At the front of a small cleaning robot, a swivelling fork carries one roller that must follow every turn without marking wooden floors. The roller turns on a 2 mm steel pin, 9 mm above the floor, between two cheeks 14.6 mm apart. It normally bears 2.5 N at 0.2 m/s, but the full 13 N when someone sets the robot down nose first. Sand and hair reach it, nobody will oil it, and one is needed in each of 100,000 robots a year.

With no oil, the roller itself has to be the bearing. Acetal runs dry on steel and wears slowly, and 13 N over a bore 14 mm long and 2 mm wide is only 0.5 MPa.

It is 18 mm across, as the pin's height asks, and 14 mm wide, which leaves 0.3 mm beside each cheek. The bore is 2.15 mm, with a lead-in at both ends for the pin.

The tread is crowned: its radius drops by 1.6 mm from the middle to the edges. So it touches the floor near the middle, and can swivel on the spot without an edge scraping.

Pockets from both sides leave a hub, a rim and a 1.8 mm web. A solid roller would sink as it cools and run out of round. The mould parts at the crown.

The model, in build123d:

```python
"""Caster roller. Its axis is z here, and the origin is its middle; in the robot the axis lies level, 9 mm above the floor."""

import math
from build123d import *

DRAFT, FINE = 1, 0.6  # usual drafts, in degrees; each call below gives its own instead
LEAD_IN = 0.3
PIN_RUN = 2.15
ROLLER = (18, 14)


def lean(height, draft=DRAFT):
    return height * math.tan(math.radians(draft))


def peg(at, d, z0, z1, draft=FINE):
    """A round pin or hole of diameter d at z0, narrowing toward z1."""
    plane = Plane((at[0], at[1], z0), x_dir=(0.6, 0.8, 0), z_dir=(0, 0, z1 - z0))
    if not draft:
        return Solid.make_cylinder(d / 2, abs(z1 - z0), plane)
    return Solid.make_cone(d / 2, d / 2 - lean(abs(z1 - z0), draft), abs(z1 - z0), plane)


def bore(at, d, mouth, floor):
    """A straight hole with a lead-in at its mouth."""
    return peg(at, d, mouth, floor, 0) + peg(at, d + 2 * LEAD_IN, mouth, mouth + math.copysign(LEAD_IN, floor - mouth), 45)


def hollow(r0, r1, z0, z1):
    """A ring-shaped pocket from its mouth at z0 to its floor at z1."""
    return peg((0, 0), 2 * r1, z0, z1, 3) - peg((0, 0), 2 * r0, z0, z1, -3)


r, half = ROLLER[0] / 2, ROLLER[1] / 2
with BuildPart() as roller:
    with BuildSketch(Plane.XZ):
        with BuildLine():
            Polyline((r - 1.6, half), (0, half), (0, -half), (r - 1.6, -half))
            ThreePointArc((r - 1.6, -half), (r, 0), (r - 1.6, half))
        make_face()
    revolve(axis=Axis.Z)
    add([hollow(2.5, r - 2.9, way * half, way * 0.9) for way in (-1, 1)], mode=Mode.SUBTRACT)
    add([bore((0, 0), PIN_RUN, way * half, 0) for way in (-1, 1)], mode=Mode.SUBTRACT)

result = roller.part
```
